The generator set of a drone hangs from two rails on rubber mounts. This piece joins the set's front end to its two mounts.

Positions are from the crank's axis, right and up, in mm:

- Engine: flat cowl face with two M4 threads at (-38, 46) and (16, 46). A round drum, 84 in diameter, stands 6 proud of that face, with lugs that reach up to 36.5.
- Mounts: behind the same plane, at (-59, 77) and (71, 77), 15 in diameter, with M4 threads that take a screw 4 mm deep.
- Rails: 16 in diameter, at (-59, 96) and (71, 96). Keep 2 mm free round them, since the set moves.
- Catches: a padded pin under each mount, 10 in diameter, at (-59, 58) and (71, 58), runs forward past this piece. The piece stands 4 mm above both pins, and lands on them in a hard landing or if a mount tears.
- Load: half of a 4.1 kg set at 3 g, 60 N over both mounts.

One per craft, 60 craft a year.

The mounts sit unevenly about the engine, so the right one decides the strength. I mill the cradle from 6 mm 6061 plate; all its features can be cut from one side.

A web 68 mm wide takes the two engine screws and is hollowed to a 43 mm radius round the drum. Along its top runs a bar 5 mm high to an ear at each mount. The right ear takes 30 N, 47 mm beyond the web: 1.4 N m on a section of 25 mm³ gives 56 MPa, a fifth of the yield stress.

Each ear has a pocket that leaves a 2 mm floor, so that a short M4 × 6 screw reaches 4 mm into its mount. Above, the ear forks round the rail at a 10 mm radius, which keeps the 2 mm free. Its underside lies at 67, 4 mm above the catch pin. Three slots lighten the web. Inside corners have at least 2.5 mm radius for the cutter.

The model, in OpenSCAD:

```openscad
// Front cradle.

$fn = 96;

SIDES = [-1, 1];
CLEAR_4 = 4.5;  // clearance hole
RAIL_X = 65;
RAIL_Z = 341;
RAIL_D = 16;
DAMPER_Z = 322;
ENGINE_AT = [-6, -22, 245];
GUARD_R = 42;
CRADLE_T = 6;
CRADLE_SCREWS = [[-38, 46], [16, 46]];
EAR_W = 26;
EAR_Y = [67, 98];
EAR_POCKET = [18, 14];
EAR_WEB = 2;
BAR_H = 5;
CRADLE_X = [-44, 24];
CRADLE_FOOT_Y = 38;
CRADLE_SLOTS = [-24, -8, 8];
RAIL_XS = [for (s = SIDES) s * RAIL_X - ENGINE_AT[0]];
RAIL_Y = RAIL_Z - ENGINE_AT[2];
DAMPER_Y = DAMPER_Z - ENGINE_AT[2];
eps = 0.01;

module rounded_rect(size, r, center = false) {
    offset(r = r) offset(delta = -r) square(size, center = center);
}

// A bar under both rails with an ear for each damper, and the web that reaches down to the engine.
module cradle() {
    linear_extrude(CRADLE_T) difference() {
        // rounds the inside corners for the cutter
        offset(r = -2.5) offset(r = 2.5) union() {
            translate([RAIL_XS[0], EAR_Y[0]]) square([2 * RAIL_X, BAR_H]);
            for (x = RAIL_XS)
                translate([x - EAR_W / 2, EAR_Y[0]])
                    rounded_rect([EAR_W, EAR_Y[1] - EAR_Y[0]], 1.5);
            web();
        }
        windows();
        for (x = RAIL_XS) {
            translate([x, RAIL_Y]) circle(RAIL_D / 2 + 2);
            translate([x, DAMPER_Y]) circle(d = CLEAR_4);
        }
    }
}

module ear_pockets() {
    for (x = RAIL_XS)
        translate([x, DAMPER_Y]) rounded_rect(EAR_POCKET, 2.5, center = true);
}

module web() {
    translate([CRADLE_X[0], CRADLE_FOOT_Y])
        rounded_rect([CRADLE_X[1] - CRADLE_X[0], EAR_Y[0] + BAR_H - CRADLE_FOOT_Y], 3);
}

module windows() {
    circle(GUARD_R + 1, $fn = 360);
    for (x = CRADLE_SLOTS)
        translate([x, EAR_Y[0] - 7]) rounded_rect([9, 11], 3, center = true);
    for (p = CRADLE_SCREWS)
        translate(p) circle(d = CLEAR_4);
}

difference() {
    cradle();
    translate([0, 0, EAR_WEB])
        linear_extrude(CRADLE_T - EAR_WEB + eps) ear_pockets();
}
```
